In a welding robot, this piece joins the shoulder joint to the slimmer upper arm tube. Measure from the shoulder joint's face, along the arm.

- The joint has a Ø137.9 spigot, 18 long, on a Ø150 shoulder. It holds sixteen tapped M5 holes at 11.5 mm, the first at 11.25°, and two Ø4 dowels at 0° and 90° that must only set the angle.
- Countersunk screws go in from outside. A rubber band, 12 wide on a Ø147 seat, covers them from 5.5 mm on.
- The tube starts at 122 mm: Ø114.3 outside, Ø108.3 inside, bore within 0.2 mm. It can't be welded without losing strength.
- Peak bending moment: 450 N m.
- A cable harness needs a passage of at least Ø60.
- 400 a year; no budget for metal dies.

The change from Ø150 to Ø114.3 takes 100 mm, in two tangent arcs without a sharp step. Turning this from solid would cut away most of a large billet. A sand casting in A356 comes near the shape, and is then turned on the outside and in the socket.

The tube is bonded over a lap of Ø107.5, 30 mm long. The gap of 0.4 mm a side takes up the bore's tolerance. At the peak moment the adhesive sees 450,000 / (π × 54² × 30) = 1.6 MPa in shear.

The socket wall is 6 mm, and 4.5 under the band's groove, which leaves depth for the countersunk heads. The bore follows the outside curve 5 mm later, so the wall is about 4 mm where the curve is steepest. The dowel slots are 5 mm along the axis and 4.02 across: they set the angle, while the shoulder sets the length.

The part in FreeCAD (millimetres):

```python
"""Flare."""

import math
import FreeCAD as App
import Part
from FreeCAD import Vector

EPOXY = 0.8  # off the diameter of the lap in the arm tube; it takes up the tube's tolerance, while a jig centres the flare and clocks it by its dowel slots
LEAD = 0.5  # lead-in chamfer
CLEAR = {2: 2.4, 2.5: 2.9, 3: 3.4, 4: 4.5, 5: 5.5, 10: 11}
SUNK_HEAD = {3: (6.72, 2), 4: (8.96, 2.5), 5: (11.2, 3)}  # ISO 10642: head, key
SUNK_BELOW = 0.25  # countersunk heads and dowels under the floor of the band's groove
SEAM_DOWEL_ANGLES = (0, 90)
DOWEL_SLOT = (5, 4.02)  # in the socket, along the axis and across: the dowels only clock a seam, and its shoulder alone sets its length


class Seam:
    """A spigot in a socket, clocked by two radial dowels and held by radial countersunk screws. Flange sealant closes the shoulder, a black band the screws."""

    def __init__(self, d, rim, band, groove, spigot, screw, screws):
        self.d = d
        self.rim = rim  # from the seam to the band
        self.band = band
        self.groove = groove
        self.spigot = spigot
        self.screw = screw
        self.screws = screws
        self.screws_at = rim + band / 2


LARGE_SEAM = Seam(d=150, rim=5.5, band=12, groove=1.5, spigot=138, screw=5, screws=16)
UPPER_TUBE, UPPER_WALL = 114.3, 3
FLARE_START, FLARE_END, FLARE_R = 22, 122, 100
FLARE_LAG = 5  # the bore narrows later than the outside
LAP = 30


def sin(degrees):
    return math.sin(math.radians(degrees))


def cos(degrees):
    return math.cos(math.radians(degrees))


def radial(r, z, angle):
    """A place on a round wall, with its z pointing outward."""
    turn = App.Placement(Vector(0, 0, 0), App.Rotation(Vector(0, 0, 1), angle))
    return turn * App.Placement(Vector(r, 0, z), App.Rotation(Vector(0, 1, 0), 90))


def seam_places(s, r):
    """The radial screws of a seam that lies on z = 0 with its spigot pointing up."""
    return [radial(r, s.screws_at, 360 * (k + 0.5) / s.screws) for k in range(s.screws)]


def seam_dowel_places(s, r):
    return [radial(r, s.screws_at, angle) for angle in SEAM_DOWEL_ANGLES]


def socket_corners(s, z):
    """The outside of a socket whose mouth is at z, up to the lip behind the band."""
    bore, r, floor = s.spigot / 2, s.d / 2, s.d / 2 - s.groove
    return [
        Vector(bore, 0, z + LEAD),
        Vector(bore + LEAD, 0, z),
        Vector(r - LEAD, 0, z),
        Vector(r, 0, z + LEAD),
        Vector(r, 0, z + s.rim),
        Vector(floor, 0, z + s.rim),
        Vector(floor, 0, z + s.rim + s.band),
        Vector(r, 0, z + s.rim + s.band),
    ]


def slot(length, width):
    """A slot along x, centred on the origin."""
    r = width / 2
    x = length / 2 - r
    return Part.Face(Part.Wire([
        Part.LineSegment(Vector(-x, -r, 0), Vector(x, -r, 0)).toShape(),
        Part.Arc(Vector(x, -r, 0), Vector(x + r, 0, 0), Vector(x, r, 0)).toShape(),
        Part.LineSegment(Vector(x, r, 0), Vector(-x, r, 0)).toShape(),
        Part.Arc(Vector(-x, r, 0), Vector(-x - r, 0, 0), Vector(-x, -r, 0)).toShape(),
    ]))


def socket_holes(s):
    sink, clear, through = SUNK_HEAD[s.screw][0] / 2 + SUNK_BELOW, CLEAR[s.screw] / 2, (s.spigot - s.d) / 2
    neck = clear - sink
    head = Part.makeCone(clear, sink + 0.1, 0.1 - neck, Vector(0, 0, neck))
    countersunk = head.fuse(Part.makeCylinder(clear, neck - through, Vector(0, 0, through)))
    dowel = slot(*DOWEL_SLOT).extrude(Vector(0, 0, through - 1))
    holes = [countersunk.transformed(at.toMatrix()) for at in seam_places(s, s.d / 2 - s.groove)]
    holes += [dowel.transformed(at.toMatrix()) for at in seam_dowel_places(s, s.d / 2)]
    return holes


UPPER_BORE = UPPER_TUBE - 2 * UPPER_WALL


def flare_curve(offset=0, lag=0):
    """Two tangent arcs from the large seam to the pipe, moved out by offset and on by lag: start, end, and the arcs."""
    drop, run = (LARGE_SEAM.d - UPPER_TUBE) / 2, FLARE_END - FLARE_START
    both, angle = (run**2 + drop**2) / (2 * drop), 2 * math.degrees(math.atan2(drop, run))
    first = FLARE_R + offset
    second = both - first
    start = Vector(LARGE_SEAM.d / 2 + offset, 0, FLARE_START + lag)
    stop = Vector(UPPER_TUBE / 2 + offset, 0, FLARE_END + lag)
    first_centre = start - Vector(first, 0, 0)
    second_centre = stop + Vector(second, 0, 0)
    turn = first_centre + Vector(first * cos(angle), 0, first * sin(angle))
    first_middle = first_centre + Vector(first * cos(angle / 2), 0, first * sin(angle / 2))
    second_middle = second_centre - Vector(second * cos(angle / 2), 0, second * sin(angle / 2))
    arcs = [Part.Arc(start, first_middle, turn).toShape(), Part.Arc(turn, second_middle, stop).toShape()]
    return start, stop, arcs


def flare_section():
    s, lap, end = LARGE_SEAM, (UPPER_BORE - EPOXY) / 2, FLARE_END + LAP
    start, stop, arcs = flare_curve()
    in_start, in_stop, in_arcs = flare_curve(-(s.d - s.spigot) / 2, FLARE_LAG)
    outside = Part.makePolygon([in_start] + socket_corners(s, 0) + [start])
    top = Part.makePolygon([
        stop,
        Vector(lap, 0, FLARE_END),
        Vector(lap, 0, end - LEAD),
        Vector(lap - LEAD, 0, end),
        Vector(in_stop.x + LEAD, 0, end),
        Vector(in_stop.x, 0, end - LEAD),
        in_stop,
    ])
    return Part.Face(Part.Wire(outside.Edges + arcs + top.Edges + in_arcs[::-1]))


part = flare_section().revolve(Vector(0, 0, 0), Vector(0, 0, 1), 360)
result = part.cut(socket_holes(LARGE_SEAM))
Part.show(result)
```
